A breaker's short-circuit trip needs a magnetic slug that a coil pulls 3.5 mm onto a fixed steel core, driving a striker against the latch. It rests on the closed end of a nylon tube of 4.2 mm bore, and from that end the core's face is at 14 mm; the striker is a 2 × 14 mm steel dowel pin that sits 4.2 mm deep in the slug and passes through the core, and a return spring of 2.7 mm outside diameter round the pin bears on the slug's face with 0.29 N. The coil starts to pull at about 150 A, faults reach 6 kA, the cabinet is dry at up to 44 °C, and 8,000 are needed a year.

A low-carbon steel is asked for by the magnet: it carries the flux well and keeps little magnetism afterwards, so a weak spring can return it. The free-cutting grade suits a small part turned by the thousand. Bar of 4 mm is used at its full diameter, so the lathe only drills, reams and parts it off.

In the 4.2 mm bore it has 0.1 mm free all round. The length follows from the stroke: 14 - 3.5 = 10.5 mm.

The pin's hole is reamed to 2 mm for a press fit, as a drilled one would come out too wide to grip. It is 4.5 mm deep, which leaves 0.3 mm beyond the pin; a 1.85 mm pilot runs 1 mm further. Round the hole stays a rim 1 mm wide, on which the spring bears. An H7 hole and an m6 pin can still meet with 2.010 - 2.002 = 0.008 mm of play, so a drop of wicking adhesive secures every pin.

The slug weighs 115 mm³ × 7.85 mg = 0.9 g, so it starts quickly on a fault. Nickel, 3 µm thick, keeps rust from making it stick in the tube.

The part in CadQuery (millimetres):

```python
"""Plunger. z = 0 is the face toward the core, with the pin's hole; z runs toward the tube's closed end."""

import cadquery as cq

band_t = 1.2
former_l = 19.3
former_end = 1
core_l = 5.5
plunger_d = 4
plunger_travel = 3.5
striker_d = 2
striker_in = 4.2
plunger_l = band_t + former_l - former_end - core_l - plunger_travel

striker_hole = cq.Workplane("XY").circle(striker_d / 2).extrude(striker_in + 0.3)
press_hole = cq.Workplane("XY").circle((striker_d - 0.15) / 2).extrude(striker_in + 1.3)

result = (
    cq.Workplane("XY")
    .circle(plunger_d / 2)
    .extrude(plunger_l)
    .cut(striker_hole)
    .cut(press_hole)
)
```
